- Carries the customer's connections on the forearm of an IP65 robot.
- Datum: a point in the forearm's flat seat. The window runs from x = -44 to 46 and y = ±29, corners R8.
- M4 threads in the seat at (-52, ±34) and (53, ±34).
- A 3 mm rubber cord in a groove 2.4 mm deep surrounds the window, 2 to 7 mm from its edge.
- To be mounted within the window:
  - one M23 socket: flange 25.6 mm square, neck Ø19.6, M2.5 screws on a 19.8 mm square
  - one M12 × 1 data socket, 15 mm hexagon
  - five air unions and one breather, all M10 × 1 with 13 mm hexagons; the breather's cap is Ø17
- Fittings are tightened from outside with a spanner.
- Splashes and flux. Volume: 150 robots a year.

Eight fittings in a 90 × 58 mm window make this a packing job. I place the large M23 socket right of the middle, the data socket below it and one air union beside it. The other unions and the breather fill the left side. Their centres are at least 18 mm apart, which leaves 3 mm between the corners of neighbouring hexagons.

A flat plate does the work, so it is cut by laser from 5052-H32 sheet, 117 × 80 × 3 mm. It covers the whole seal groove, and its four screws lie outside the cord.

The M10 and M12 fittings screw straight into the plate, so they need no nuts behind it; the M23 socket has its own four screws. At 3 mm it gives three turns of an M10 × 1 thread, enough for light unions but not for rough use. The threads are tapped in a jig after cutting. The long edges between screws, 105 mm, are the first place to check for leaks.

CAD program (build123d, mm):

```python
"""User plate."""

from build123d import *

USER_PLATE = (-58, 59, 40)
USER_PLATE_T = 3
USER_SCREWS = [(-52, 34), (-52, -34), (53, 34), (53, -34)]
USER_SOCKET_AT, DATA_SOCKET_AT, VALVE_VENT_AT = (15, 10), (34, -16), (-13, 20)
AIR_OUTLET_AT = (38, 20)
AIR_PORTS = [(-36, -18), (-34, 8), (-19, -2), (-8, -19)]
CLEARANCE = {2: 2.4, 2.5: 2.9, 3: 3.4, 4: 4.5, 5: 5.5, 6: 6.6, 8: 9, 12: 13.5}
HERE = Location()
CUT = Mode.SUBTRACT


def places(points, z=0, at=HERE):
    return [at * Pos(x, y, z) for x, y in points]


def corners(x, y):
    return [(x, y), (-x, y), (-x, -y), (x, -y)]


def outline(points, radius=0):
    """A sketch of straight sides with rounded corners."""
    with BuildSketch(mode=Mode.PRIVATE) as sketch:
        with BuildLine():
            Polyline(*points, close=True)
        make_face()
        if radius:
            fillet(sketch.vertices(), radius)
    return sketch.face()


def oblong(x0, x1, y0, y1, radius=0):
    return outline([(x0, y0), (x1, y0), (x1, y1), (x0, y1)], radius)


def prism(face, z0, z1, at=HERE):
    """A sketch extruded from z0 to z1."""
    return Solid.extrude(face.moved(Pos(0, 0, z0)), (0, 0, z1 - z0)).moved(at)


def revolved(points, at=HERE):
    """A half section of (radius, z) points revolved about z."""
    return Solid.revolve(Face(Wire.make_polygon([(r, 0, z) for r, z in points])), 360, Axis.Z).moved(at)


def rod(d, z0, z1, at=HERE, bore=0, edge=0):
    """A cylinder or tube along z, its outer edges chamfered."""
    r, (z0, z1) = d / 2, sorted((z0, z1))
    skin = [(r - edge, z0), (r, z0 + edge), (r, z1 - edge), (r - edge, z1)] if edge else [(r, z0), (r, z1)]
    return revolved([(bore / 2, z0), *skin, (bore / 2, z1)], at)


def drill(spots, d, depth):
    add([rod(d, -depth, 0, at) for at in spots], mode=CUT)


def window(sizes, radius, out=0):
    start, end, half = sizes
    return oblong(start - out, end + out, -half - out, half + out, radius + out)


USER_SOCKET_SCREWS = [(USER_SOCKET_AT[0] + x, USER_SOCKET_AT[1] + y) for x, y in corners(9.9, 9.9)]

with BuildPart() as plate:
    add(prism(window(USER_PLATE, 5), 0, USER_PLATE_T))
    for points, d in ((USER_SCREWS, CLEARANCE[4]), ([USER_SOCKET_AT], 20), (USER_SOCKET_SCREWS, 2.5), ([DATA_SOCKET_AT], 12), ([VALVE_VENT_AT, AIR_OUTLET_AT, *AIR_PORTS], 10)):
        drill(places(points, USER_PLATE_T), d, USER_PLATE_T)

result = plate.part
```
